An AA cell's minus pole rests on this spring at the rear wall of a toy's battery holder, and a switch blade has to swing in between the spring's coils and the wall to reach the rivet that holds it. With the rivet's axis and the wall as datums, the rivet is 3 mm thick with a 4.5 mm head, the cell's end stands 5.9 to 7.3 mm off the wall, and the closed blade, which bends a little, needs the space from 1.2 to 2.1 mm off the wall, from 1.3 mm below the axis to 3.6 mm above it. Two moulded cheeks, 5.4 mm apart, centred 0.4 mm to one side and with their tops 3.5 mm below the axis, can stop it turning; the floor is 7.3 mm below the axis, at least 3 N is wanted on the cell, and 20,000 are needed a year.

If the spring turned on its rivet, its coils would move into the blade's path. So the 0.6 mm spring steel wire leaves its flat eye in a long loop downward, 5.2 mm wide, that stands between the cheeks with 0.2 mm of play. The loop ends 6.6 mm below the axis, clear of the floor.

The wire then makes a half-turn flat on the wall, behind the blade. Below the blade it climbs 3.9 mm in only 135 degrees, and so comes up again in front of it. The remaining turns rise gently and narrow to a flat end for the cell. How much room the blade keeps with the longest cell in has to be tested.

The free length is 9.8 mm, so the cells squeeze it by 2.5 to 3.9 mm. About three working turns of 6.65 mm mean diameter give 1.5 N/mm, or roughly 3.7 to 5.7 N. The wire is coiled, then nickel-plated for the contact.

The part in FreeCAD (millimetres):

```python
"""Switch spring. Z is the rivet's axis and runs from the wall (z = 0) to the cell; up in the holder is +X."""

import math

import FreeCAD as App
import Part
from FreeCAD import Vector

WIRE = 0.6
EYE_R = 1.9
SWITCH_START = 210
HEEL_L = 4
HEEL_R = 2.3
SWITCH_COILS = [(EYE_R, 60, 0), (EYE_R, 180, 0), (0, HEEL_L, 0), (HEEL_R, 180, 0), (0, HEEL_L, 0), (3.25, 180, 0), (3.8, 15, 0),
                (3.7, 135, 10.5), (3.6, 210, 1.2), (3.4, 180, 3.6), (3.2, 180, 2.4), (3.1, 180, 1.6), (3, 180, 1.5), (2.9, 180, 0)]


def polar(radius, angle, z=0):
    return Vector(radius * math.cos(math.radians(angle)), radius * math.sin(math.radians(angle)), z)


angle = SWITCH_START

points = [polar(EYE_R, angle, WIRE / 2)]
for radius, amount, pitch in SWITCH_COILS:
    start = points[-1]
    if radius:
        centre = start - polar(radius, angle)
        points += [centre + polar(radius, angle + step, pitch * step / 360) for step in range(15, amount + 1, 15)]
        angle += amount
    else:
        points += [start + polar(step + 1, angle + 90) for step in range(amount)]

path = Part.BSplineCurve()
path.interpolate(points)
length = path.length()
cuts = [path.FirstParameter]
cuts += [path.parameterAtDistance(length * quarter / 4, path.FirstParameter) for quarter in range(1, 4)]
cuts += [path.LastParameter]
edges = [path.toShape(u0, u1) for u0, u1 in zip(cuts, cuts[1:])]
wire = Part.Wire(edges)

first = edges[0]
profile = Part.Wire(Part.makeCircle(WIRE / 2, first.valueAt(first.FirstParameter), first.tangentAt(first.FirstParameter)))

result = wire.makePipeShell([profile], True, False)
Part.show(result)
```
